Please design the structural half of a robot's forearm. A light cover, made to suit it, will close the outside over the leads.

Datum: the top face of the collar on the roll joint, 80 mm across, and that joint's axis. The collar's bore is 70 mm and 10 deep. Sixteen M3 screws come in radially 6 mm below the datum, every 22.5°. A 3 mm dowel stands 4 mm up from its floor on a 63 mm circle, at 11.25° from a screw.

The wrist drive's axis crosses the roll axis squarely, 177 mm up. Its output face is 51 mm from the crossing and looks towards it. The flange, 74 mm across, bears 20 mm behind that face, with eight M3 on 68 mm and a 3 mm dowel on the same circle, 11.25° from a screw; the body is 62 mm and ends 87 mm behind the output face. The wrist and its tool flange sweep 117 mm round the wrist drive's axis.

Three 2.2 mm leads run from the collar's middle to the drive's rear. Peak torques are 70 N·m at the collar and 37 at the wrist. 200 a year.

A straight forearm would run into the sweeping wrist. This one leaves the collar sideways, bows 119 mm out, and brings the drive's barrel back towards the roll axis. The root stays low, with its top at least 137 mm from the wrist drive's axis against the 117 mm sweep.

The shape curves in every section, so it is sand cast in A356 and machined only at its seats. The casting is the inner half of an oval, solid through the bow. The leads lie on its open outer side, where a depot can reach them once the cover is off. The seam falls away from the middle plane so the pattern can leave the sand.

At the root, a 69.9 mm spigot enters the collar. A 56 mm core leaves a 7 mm wall for sixteen M3 threads, and a 3.1 mm hole takes the dowel. The barrel is 80 mm outside, with a 12 mm ledge for the drive's screws. Its strength in the bow still needs a load test.

The model, in CadQuery:

```python
"""Forearm. The origin lies on the roll axis, 133 mm below the collar's top face; z runs up that axis, and the arm bows out toward -x."""

import math
import cadquery as cq

FOREARM = 310
J4_SEAM = 120
J5_SEAM = 53
SEAM = 0.5  # running gap between two links
SLIM = 40
THREADS = {2.5: (0.45, 2.05), 3: (0.5, 2.5)}  # pitch, tap drill
FREE = 0.1
LEAD = 0.4  # lead-in chamfer
DOWEL, DOWEL_L = 3, 8
FLANGE, BODY = 74, 62
MOUNT_PCD = (FLANGE + BODY) / 2
PILOT = 2
CAP_AT = 2.5
MOUNT_AT = 20
MOUNT_N = 8
DOWEL_TURN = 90 / MOUNT_N  # the drive's dowel lies 11.25° from a mounting screw
MOUNT_THREAD = 8.5
WALL = 4
CAST_R = 3
SEAT_PLAY, LEDGE = 0.6, 12
LUG = 8
POCKET = 5
COVER_THREAD = 6
MARK_D = 1
MARK_OUT = 0.1
MARK_L = 3
COLLAR_H = 13
ROOT_AT, ROOT_TOP, ROOT_EDGE = J4_SEAM + COLLAR_H, 163, 8
ROOT_CROWN, WEB_DRAFT = 1.4, 1.2  # the root's top is domed, to leave the sand
SPIGOT, SPIGOT_L, ROOT_ROOM, ROOT_ROOF = 70, 9.5, 56, 157
KEY_PCD, KEY_TURN = 63, 11.25  # a dowel between two radial screws lets the forearm onto the collar one way only
RADIAL_N = 16
RADIAL_AT = J4_SEAM + 7
BARREL_BACK, BARREL_EDGE, BARREL_BLEND = 142, 7, 11
SWEEP = [(8, 149, 0, 12, 37, 3), (-6, 149.5, 1, 13, 38.6, 4), (-22, 151, 6, 15.5, 38, 3.6), (-42, 154.5, 15, 18, 35, 3.2), (-68, 164.5, 32, 17.5, 32, 3),
         (-95, 186, 50, 16.5, 30, 2.8), (-113, 218, 70, 16.5, 28, 2.8), (-119, 250, 86, 16.5, 27, 2.8), (-119, 276, 90, 16, 26, 2.8), (-119, 302, 90, 15, 25, 2.8)]
SPLIT = [(-1, 130), (-22, 140), (-50, 155), (-88, 183), (-113, 217), (-121, 260), (-114.5, 303), (-99, 340), (-89, 357)]  # seam of the shell
SPLIT_DRAFT = (0.045, 0.028)
SHELL_SCREWS = [(0, 346.5, -93), (36.5, FOREARM, -108.5), (22, 281, -116), (22, 237, -115.5)]  # half y, z, seat's x
ROOT_SCREWS = [(-63, 153), (-44, 145)]
ROOT_LUG = 22
ROOT_WAY = 12
FOREARM_SEAT = cq.Plane((PILOT - J5_SEAM, 0, FOREARM), (0, 0, -1), (1, 0, 0))


def polar(diameter, angles):
    return [(diameter / 2 * math.cos(math.radians(a)), diameter / 2 * math.sin(math.radians(a))) for a in angles]


def circle_of(diameter, count):
    """A bolt circle. It straddles the x axis."""
    return polar(diameter, [180 / count + 360 / count * k for k in range(count)])


def chamfered(corners):
    """A section from corners (diameter, z) or (diameter, z, chamfer), as points (radius, z)."""
    points, out = [(c[0] / 2, c[1]) for c in corners], []
    for k, corner in enumerate(corners):
        here = points[k]
        if len(corner) < 3:
            out.append(here)
            continue
        for other in (points[k - 1], points[(k + 1) % len(points)]):
            share = corner[2] / math.dist(here, other)
            out.append((here[0] + (other[0] - here[0]) * share, here[1] + (other[1] - here[1]) * share))
    return out


def turned(corners):
    return cq.Workplane("XZ").polyline(chamfered(corners)).close().revolve(360, (0, 0, 0), (0, 1, 0))


def placed(tool, places):
    """A copy of the tool at each place."""
    return cq.Compound.makeCompound([tool.val().moved(at) for at in places])


def drilled_depth(d, thread):
    return thread + 3 * THREADS[d][0]


def tapped(d, thread):
    """A blind tapped hole, from z = 0 down."""
    core, deep = THREADS[d][1], drilled_depth(d, thread)
    return turned([(0, 0), (d, 0), (d, -thread), (core, -thread), (core, -deep), (0, -deep)])


def reamed(d, depth):
    """A blind dowel hole, from z = 0 down."""
    return turned([(0, 0), (d, 0), (d, -depth), (d - 0.2, -depth), (d - 0.2, -depth - 0.6), (0, -depth - 0.6)])


def module_seat(mouth):
    """The room for a module's flange in a barrel that ends mouth above the output face: recess, pilot bore, threads and dowel hole."""
    recess, through = FLANGE + SEAT_PLAY, MOUNT_AT + LEDGE + 1
    screws = [cq.Location((x, y, -MOUNT_AT)) for x, y in circle_of(MOUNT_PCD, MOUNT_N)]
    dowels = [cq.Location((x, y, -MOUNT_AT)) for x, y in polar(MOUNT_PCD, [DOWEL_TURN])]
    return (
        turned([(0, mouth), (recess + 2 * LEAD, mouth), (recess, mouth - LEAD), (recess, -MOUNT_AT), (BODY, -MOUNT_AT, LEAD), (BODY, -through), (0, -through)])
        .union(placed(tapped(3, MOUNT_THREAD), screws))
        .union(placed(reamed(DOWEL, DOWEL_L / 2), dowels))
    )


def radial_screws(z):
    """Each place on the collar's outside: z outward."""
    return [cq.Location((0, 0, 0), (0, 0, 1), 360 / RADIAL_N * k) * cq.Location((SLIM, 0, z), (0, 1, 0), 90) for k in range(RADIAL_N)]


def swept():
    """The bowed arm, lofted through rounded sections."""
    turns = [math.radians(quarter + a) for quarter in (90, 180, 270, 0) for a in (0, 15, 45, 75)]
    sections = []
    for x, z, slope, thick, wide, full in SWEEP:
        plane = cq.Plane((x, 0, z), (0, 1, 0), (-math.cos(math.radians(slope)), 0, math.sin(math.radians(slope))))
        bulge = lambda v: math.copysign(abs(round(v, 9)) ** (2 / full), v)
        points = [plane.toWorldCoords((wide * bulge(math.cos(a)), thick * bulge(math.sin(a)))) for a in turns]
        edge = cq.Edge.makeSpline(points, periodic=True, parameters=list(range(len(turns) + 1)))
        sections.append(cq.Wire.assembleEdges([edge]))
    return cq.Solid.makeLoft(sections)


def barrel():
    return (
        cq.Workplane(cq.Plane((-BARREL_BACK, 0, FOREARM), (0, 0, 1), (1, 0, 0)))
        .circle(SLIM)
        .extrude(BARREL_BACK - J5_SEAM - SEAM)
        .edges("<X")
        .fillet(BARREL_EDGE)
    )


def forearm_skin():
    return (
        barrel()
        .union(swept())
        .edges("%BSPLINE")
        .filter(lambda e: e.BoundingBox().zmin > FOREARM - SLIM - 5 and e.BoundingBox().zlen > 0.1)
        .fillet(BARREL_BLEND)
        .union(root())
    )


def root():
    crest, rim = ROOT_TOP + ROOT_CROWN / 2, ROOT_TOP - ROOT_CROWN
    dome = (SLIM**2 + (crest - rim) ** 2) / (2 * (crest - rim))
    return (
        cq.Workplane("XZ")
        .moveTo(0, crest)
        .threePointArc((SLIM / 2, crest - dome + math.sqrt(dome**2 - (SLIM / 2) ** 2)), (SLIM, rim))
        .lineTo(SLIM, ROOT_AT)
        .lineTo(0, ROOT_AT)
        .close()
        .revolve(360, (0, 0, 0), (0, 1, 0))
        .edges(cq.selectors.NearestToPointSelector((0, 0, rim)))
        .fillet(ROOT_EDGE)
    )


def shell_zone():
    """All that lies outside the seam. The seam leans away from the middle plane, for draft."""
    far, low = -BARREL_BACK - 30, J4_SEAM
    outline = (
        cq.Workplane("XZ")
        .moveTo(*SPLIT[0])
        .spline(SPLIT[1:], includeCurrent=True)
        .lineTo(far, SPLIT[-1][1])
        .lineTo(far, low)
        .lineTo(SPLIT[0][0], low)
        .close()
    )
    side = cq.Face.makeFromWires(outline.val())
    left, right = [
        cq.Solid.extrudeLinear(side, cq.Vector(SPLIT_DRAFT[0], way, SPLIT_DRAFT[1]) * (SLIM + 10))
        for way in (1, -1)
    ]
    return cq.Workplane(obj=left).union(right).cut(cq.Workplane("XY").circle(SLIM).extrude(ROOT_TOP))


def shell_screws():
    """Each lengthwise screw's seat on the forearm, z toward its head and x outward."""
    spots = [(side * y, z, x) for y, z, x in SHELL_SCREWS for side in ((1, -1) if y else (1,))]
    return [cq.Plane((x, y, z), (0, y, max(z - FOREARM, 0)), (-1, 0, 0)).location for y, z, x in spots]


def root_screws():
    return [cq.Plane((x, side * ROOT_LUG, z), (1, 0, 0), (0, side, 0)).location for x, z in ROOT_SCREWS for side in (1, -1)]


def root_lugs():
    """The web under the arm that the shell's side screws go into."""
    (outer, high), (inner, low), wall = *ROOT_SCREWS, -ROOT_ROOM / 2 - 4
    return (
        cq.Workplane("XZ")
        .polyline([(outer, high), (inner, low), (wall, low), (wall, high), (outer, high + 12)])
        .close()
        .offset2D(LUG / 2 + 0.3, "arc")
        .extrude(ROOT_LUG, both=True, taper=WEB_DRAFT)
    )


def forearm_room():
    """The cored insides of the root and of the barrel."""
    root_core = (
        cq.Workplane("XY", origin=(0, 0, ROOT_AT - SPIGOT_L))
        .circle(ROOT_ROOM / 2)
        .extrude(ROOT_ROOF - ROOT_AT + SPIGOT_L)
        .edges(">Z")
        .fillet(ROOT_EDGE)
    )
    way = (
        cq.Workplane("XZ")
        .polyline([(0, 138), (0, 152), (-46, 152), (-70, 165), (-70, 138)])
        .close()
        .extrude(ROOT_WAY / 2, both=True)
    )
    barrel_core = (
        cq.Workplane(FOREARM_SEAT)
        .workplane(offset=-MOUNT_AT - LEDGE)
        .circle(SLIM - WALL)
        .extrude(-BARREL_BACK)
        .edges(">X")
        .fillet(CAST_R)
    )
    lug = cq.Workplane("XY").circle(LUG / 2).extrude(BARREL_BACK, both=True)
    return root_core.union(way).union(barrel_core).cut(placed(lug, shell_screws()))


def forearm_body():
    """The outside of the casting: all that the shell doesn't cover, with the web."""
    return forearm_skin().cut(shell_zone()).union(root_lugs())


spigot = turned([(0, ROOT_AT), (SPIGOT - FREE, ROOT_AT), (SPIGOT - FREE, ROOT_AT - SPIGOT_L, LEAD), (0, ROOT_AT - SPIGOT_L)])
key = cq.Location((0, 0, 0), (0, 0, 1), KEY_TURN) * cq.Location((KEY_PCD / 2, 0, ROOT_AT - SPIGOT_L), (1, 0, 0), 180)
mark = (
    cq.Workplane(FOREARM_SEAT)
    .workplane(offset=-CAP_AT)
    .center(0, -SLIM - MARK_OUT)
    .circle(MARK_D / 2)
    .extrude(-MARK_L)
)
radial_hole = cq.Workplane("XY").circle(3 / 2).extrude(-(SLIM - ROOT_ROOM / 2 + 1))
pocket = cq.Workplane("XY").circle(POCKET / 2).extrude(LUG)

forearm = (
    forearm_body()
    .union(spigot)
    .cut(forearm_room())
    .cut(placed(module_seat(-CAP_AT), [FOREARM_SEAT.location]))
    .cut(placed(reamed(DOWEL + FREE, DOWEL_L / 2), [key]))
    .cut(mark)
    .cut(placed(radial_hole, radial_screws(RADIAL_AT)))
    .cut(placed(pocket, shell_screws()))
    .cut(placed(tapped(2.5, COVER_THREAD), shell_screws() + root_screws()))
)

result = forearm
```
